In a robot arm, the forearm tube leaves the elbow joint at a right angle. This part makes the turn.

- The two axes cross at 90°. Each port's face lies 46 mm from the crossing.
- First port: the joint's spigot, 66.96 mm across and 8 mm long, whose end must bear inside.
- Second port: the tube's spigot, 66.96 mm across and 7.7 mm long; the tube's shoulder, 74 mm across, bears on the face.
- At each port eight M3 × 8 countersunk screws hold the spigot radially, 4.2 mm behind the face and 45° apart. A rubber band 8 mm wide covers them, on a seat 72.8 mm across.
- Three wires of 1.8 mm pass through in an easy curve.
- Load: 51 N m, as bending or twist, when the brake catches.
- Splashes and daily wiping; the outside is in view. An O-ring 1 mm thick in each spigot, 1 mm behind the port's face, seals against the socket's bore.
- Yearly need: 3,000.

Between the two band seats only 38 mm are left to the crossing, so the quarter turn has a centre-line radius of 38 mm and uses all of it.

The hollow follows the same curve, 63 mm across. A steel core can't be drawn straight out of it, and a die with a swinging core would cost too much for 3,000 a year; a sand core can be shaken out. Gravity die casting in A356 keeps a good outside and suits 3,000 a year.

Strength doesn't set the 5.5 mm wall. In a straight tube, 51 N m over a section modulus of 18,900 mm³ would be 2.7 MPa. But at the inside of the turn the outer skin has a radius of only 1 mm, and there the curved-beam formula gives about 26 MPa for bending in the plane of the turn. That is a third of A356's yield point as cast, about 80 MPa. The wall leaves a 2 mm ledge between the hollow and the 67 mm socket, and the joint's spigot bears on that.

Both sockets are bored 8 mm deep after casting, so that they are square to each other. The band seats and countersinks are cut there too. Under the band 2.9 mm of wall remain. The outside is painted.

The part in CadQuery (millimetres):

```python
"""Elbow bend."""

import math
import cadquery as cq

ELBOW_OFFSET = 93
CLEAR = {2.5: 2.9, 3: 3.4, 4: 4.5, 6: 6.6, 8: 9}
SUNK_HEAD = {2.5: 5.6, 3: 6.72}
GAP = 0.5
SOCKET, SOCKET_WALL, GROOVE, SINK = 8, 3.5, 0.6, 0.05  # spigot and socket under the band
LEAD_IN = 0.3

BARREL = 38  # radius
OUT = 46.5  # front face to the side port's axis
BAND = 8
SEAM_SCREW = (8, 3, 8)  # count, thread, length

NECK = BARREL - 1
SOCKET_R = NECK - SOCKET_WALL
SINK_D = SUNK_HEAD[SEAM_SCREW[1]] + 2 * SINK
SEAM_DEPTH = BAND - SINK_D / 2 - 0.42

ELBOW_PORT = ELBOW_OFFSET - OUT - GAP
ELBOW_RADIUS, ELBOW_WALL = ELBOW_PORT - BAND, 5.5


def polar(r, angle, *z):
    return (r * math.cos(math.radians(angle)), r * math.sin(math.radians(angle)), *z)


def turned(points):
    return cq.Workplane("XZ").polyline(points).close().revolve(360, (0, 0), (0, 1))


def seam_planes():
    """Where the radial screws' heads lie round a socket whose face is at z = 0 and looks along +z."""
    count = SEAM_SCREW[0]
    angles = [360 * (k + 0.5) / count for k in range(count)]
    return [cq.Plane(polar(NECK - GROOVE - SINK, a, -SEAM_DEPTH), (0, 0, 1), polar(1, a, 0)) for a in angles]


def socket_cut():
    """Bore and countersunk holes of a socket."""
    d, r = CLEAR[SEAM_SCREW[1]] / 2, SINK_D / 2
    hole = turned([(0, -SOCKET_WALL), (d, -SOCKET_WALL), (d, SINK - r + d), (r, SINK), (r, 2), (0, 2)])
    cut = turned([(0, -SOCKET), (SOCKET_R, -SOCKET), (SOCKET_R, -LEAD_IN), (SOCKET_R + LEAD_IN, 0), (0, 0)])
    for plane in seam_planes():
        cut = cut.union(cq.Workplane(obj=hole.val().moved(cq.Location(plane))))
    return cut


ELBOW_PORTS = (
    cq.Plane((0, 0, ELBOW_PORT), (1, 0, 0), (0, 0, 1)),
    cq.Plane((ELBOW_PORT, 0, 0), (0, 0, 1), (1, 0, 0)),
)


def elbow_sweep(r):
    """The quarter turn between the two bands."""
    return (
        cq.Workplane("XY", origin=(0, 0, ELBOW_RADIUS))
        .circle(r)
        .revolve(90, (ELBOW_RADIUS, 0, 0), (ELBOW_RADIUS, -1, 0))
    )


elbow = elbow_sweep(NECK)
for port in ELBOW_PORTS:
    elbow = elbow.union(cq.Workplane(port).circle(NECK - GROOVE).extrude(-BAND))
elbow = elbow.cut(elbow_sweep(NECK - ELBOW_WALL))

socket = socket_cut()
for port in ELBOW_PORTS:
    elbow = elbow.cut(cq.Workplane(obj=socket.val().moved(cq.Location(port))))

result = elbow
```
